A grapple jaw is a box of two curved skins. Skins and blade are wear steel of 450 HB. Where a lug saddles its nose, a rib must back the skin. Datum: the jaw's pivot, x outward, z up. The box's inner faces are:

- nose: radius 80 about (150, 98);
- gripping side: radius 430 about (−168, −301) through 35 degrees, then 910 about (−631, −429) through 36.5;
- back: radius 760 about (−307, −406) through 46 degrees, then 620 about (−167, −456) through 35.5; short tangent flats join the arcs.

A 30 mm blade starts at (182, −820) and runs down and inward, 22.5 degrees off plumb, its back facing the box. A cross plate stands on it from 80 to 100 mm along.

The lug presses with 188 kN, spread over at least 200 mm of nose. The box is welded shut afterwards. Number: 480 a year.

The rib keeps the nose from caving in under the lug and ties both skins together, so it fills the box's whole section from nose to cross plate.

S355 is enough: 188 kN over 200 mm of a 10 mm edge is 94 MPa. Nothing rubs on the rib inside the closed box, so wear steel would bring only cost. The welds are preheated all the same, for the skins and the blade. A laser cuts the long curved outline in one pass, and at 480 a year that saves fitting by hand.

The edge keeps 0.15 mm from skins, blade and cross plate, as a root gap for welding. A step at the lower end clears the blade, so the rib lands on its back.

Four 70 mm holes lie near the middle of the section's depth, where bending is least. They leave at least 42 mm of web on each side, and together they save 1.2 kg a rib.

CAD program (CadQuery, mm):

```python
"""Jaw rib, drawn flat: x outward and y up from the jaw's pivot (the brief's z), thickness along z."""

from math import cos, radians, sin
import cadquery as cq

FIT = 0.15  # root gap between plates that are welded
NOSE_AT, NOSE_R, NOSE_FLAT, SKIN_T = (150, 98), 90, 10, 10
INNER_HEADING, OUTER_HEADING = -41, -44
INNER_LEGS = [(12, 420, 35), (12, 900, 36.5), (50, 0, 0)]
OUTER_BENDS = [(12, 770, 46), (50, 630, 35.5)]
BLADE_T = 30
ROOT_AT = 100
ROOT_T = 20
RIB_HOLE_D = 70
RIB_HOLES = ((185, 65), (295, -90), (355, -290), (355, -490))


def polar(radius, angle, about=(0, 0)):
    return about[0] + radius * cos(radians(angle)), about[1] + radius * sin(radians(angle))


def leg_end(start, heading, legs):
    for flat, radius, angle in legs:
        start = polar(radius, heading + 90 - angle, polar(radius, heading - 90, polar(flat, heading, start)))
        heading -= angle
    return start, heading


NOSE_START = polar(NOSE_FLAT, INNER_HEADING, polar(NOSE_R, INNER_HEADING - 90, NOSE_AT))
NOSE_LEG = (NOSE_FLAT, NOSE_R, INNER_HEADING + 180 - OUTER_HEADING)
BLADE_START, BLADE_HEADING = leg_end(NOSE_START, INNER_HEADING, INNER_LEGS)


def rolled_line(start, heading, legs, left):
    edges = []
    for flat, radius, angle in legs:
        centre = polar(radius, heading - 90, polar(flat, heading, start))
        spots = [cq.Vector(*polar(radius + left, heading + 90 - angle * share, centre)) for share in (0, 0.5, 1)]
        edges.append(cq.Edge.makeLine(cq.Vector(*polar(left, heading + 90, start)), spots[0]))
        if angle:
            edges.append(cq.Edge.makeThreePointArc(*spots))
        start, heading = leg_end(start, heading, [(flat, radius, angle)])
    return edges


def jaw_profile(grow):
    """The jaw's side view, grown by so much, and running on past the blade's start."""
    back = rolled_line(NOSE_START, INNER_HEADING + 180, [NOSE_LEG, (NOSE_FLAT + OUTER_BENDS[0][0], *OUTER_BENDS[0][1:]), OUTER_BENDS[1], (200, 0, 0)], grow)
    face = rolled_line(NOSE_START, INNER_HEADING, [*INNER_LEGS[:-1], (200, 0, 0)], -grow)
    return cq.Wire.assembleEdges([*back, *face, cq.Edge.makeLine(back[-1].endPoint(), face[-1].endPoint())])


thickness = SKIN_T

# x along the blade from its start, y towards the jaw's back
blade = cq.Plane(origin=(*BLADE_START, 0), xDir=(*polar(1, BLADE_HEADING), 0), normal=(0, 0, 1))

beyond = (
    cq.Workplane(blade)
    .moveTo(ROOT_AT - ROOT_T - FIT + 200, 50)
    .rect(400, 400)
    .extrude(thickness)
)
blade_room = (
    cq.Workplane(blade)
    .moveTo(-FIT, 0)
    .rect(ROOT_AT, BLADE_T + FIT, centered=False)
    .extrude(thickness)
)
holes = cq.Workplane("XY").pushPoints(RIB_HOLES).circle(RIB_HOLE_D / 2).extrude(thickness)

rib = (
    cq.Workplane("XY")
    .add(jaw_profile(-SKIN_T - FIT))
    .toPending()
    .extrude(thickness)
    .cut(beyond)
    .cut(blade_room)
    .cut(holes)
)

result = rib
```
